A warning lamp of 0.6 kg has to shine down ahead of a truck, tilted 25 degrees and adjustable on site. It measures 96 in diameter and 100 across two side bosses with M8 threads, whose common axis lies 82 mm ahead of a beam's front face and 1742 above the floor. The beam offers two M6 rivet nuts, 25 mm to each side of centre at a height of 1814, with heads standing 1.5 proud. The lamp's lead enters the beam at 1800 through a grommet with a 24 mm flange. The beam ends at 1840. Indoors, 200 a year.

A U-shaped bracket holds the lamp by both bosses, so loosening two M8 screws lets it tilt, and tightening them clamps it. The arms are 100 apart inside, to match the bosses.

It is laser-cut from 2.28 mm stainless sheet and bent twice, with 3 mm inside radii. The load is tiny, so stiffness against shaking sets the thickness. Stainless stays bare: a painted arm would be scraped at each new setting of the tilt.

The web is 65 high, from 1765 to 1830, and rests on the rivet nuts' heads. From there the arms reach forward and droop to the M8 holes, because the lamp's axis lies below the web. They are deep at the web, where the bending is greatest, and rounded at the tip. A 24.2 mm hole fits round the grommet's flange, so the lead meets rubber and not a sheet edge.

The part in CadQuery (millimetres):

```python
"""Lamp yoke. +x points ahead, with the beam's front face at x = 105; z is the height above the floor."""

import math
import cadquery as cq

T2_3 = 2.28
CLEAR = {3: 3.4, 4: 4.5, 5: 5.5, 6: 6.6, 8: 9, 10: 11}  # ISO 273, medium
NEST = 0.2  # play of the lead's hole round the grommet's flange
POST_X = 65
POST = (80, 20)
POST_CABLE_HOLE = 20
PORTAL_FRONT = POST_X + POST[0] / 2
LAMP_FACE = (204, 1706)
LAMP_TILT = 25
LAMP_HALF = 50
LAMP_PIVOT = (LAMP_FACE[0] - 40 * math.sin(math.radians(LAMP_TILT)), LAMP_FACE[1] + 40 * math.cos(math.radians(LAMP_TILT)))
RIVET_NUT = (9, 13, 1.5)  # M6: hole, head, height of the head
YOKE_X = PORTAL_FRONT + RIVET_NUT[2]
YOKE_Z, YOKE_SCREWS, YOKE_LEAD_Z = (1765, 1830), [(-25, 1814), (25, 1814)], 1800


def block(x, length, width, bottom, top, radius):
    """A block ahead of x, with its two upright rear edges rounded."""
    return (
        cq.Workplane("XY", origin=(x, 0, bottom))
        .box(length, width, top - bottom, centered=(False, True, False))
        .edges("|Z and <X")
        .fillet(radius)
    )


x, out, (low, high) = YOKE_X, LAMP_HALF + T2_3, YOKE_Z
bottom = LAMP_PIVOT[1] - 20

# the bent channel
yoke = block(x, 110, 2 * out, bottom, high, 3 + T2_3).cut(
    block(x + T2_3, 120, 2 * LAMP_HALF, bottom - 1, high + 1, 3)
)

# the outline seen from the side
rounded = [
    (x + 20, low, 10),
    (LAMP_PIVOT[0] + 2, LAMP_PIVOT[1] - 26, 14),
    (LAMP_PIVOT[0] + 22, LAMP_PIVOT[1] + 14, 14),
    (x + 74, high, 20),
]
side = (
    cq.Workplane("XZ")
    .polyline([(x, low), *[(px, pz) for px, pz, _ in rounded], (x, high)])
    .close()
    .extrude(out, both=True)
)
for px, pz, radius in rounded:
    side = side.edges(cq.selectors.NearestToPointSelector((px, 0, pz))).fillet(radius)
yoke = yoke.intersect(side)

# pivot holes through both cheeks
yoke = yoke.cut(cq.Workplane("XZ").center(*LAMP_PIVOT).circle(CLEAR[8] / 2).extrude(out + 1, both=True))

# holes in the web
rear = cq.Workplane("YZ", origin=(x, 0, 0))
yoke = yoke.cut(rear.pushPoints(YOKE_SCREWS).circle(CLEAR[6] / 2).extrude(T2_3))
yoke = yoke.cut(
    rear.pushPoints([(0, YOKE_LEAD_Z)]).circle((POST_CABLE_HOLE + 4 + NEST) / 2).extrude(T2_3)
)  # the flange of the beam's grommet lines it

result = yoke
```
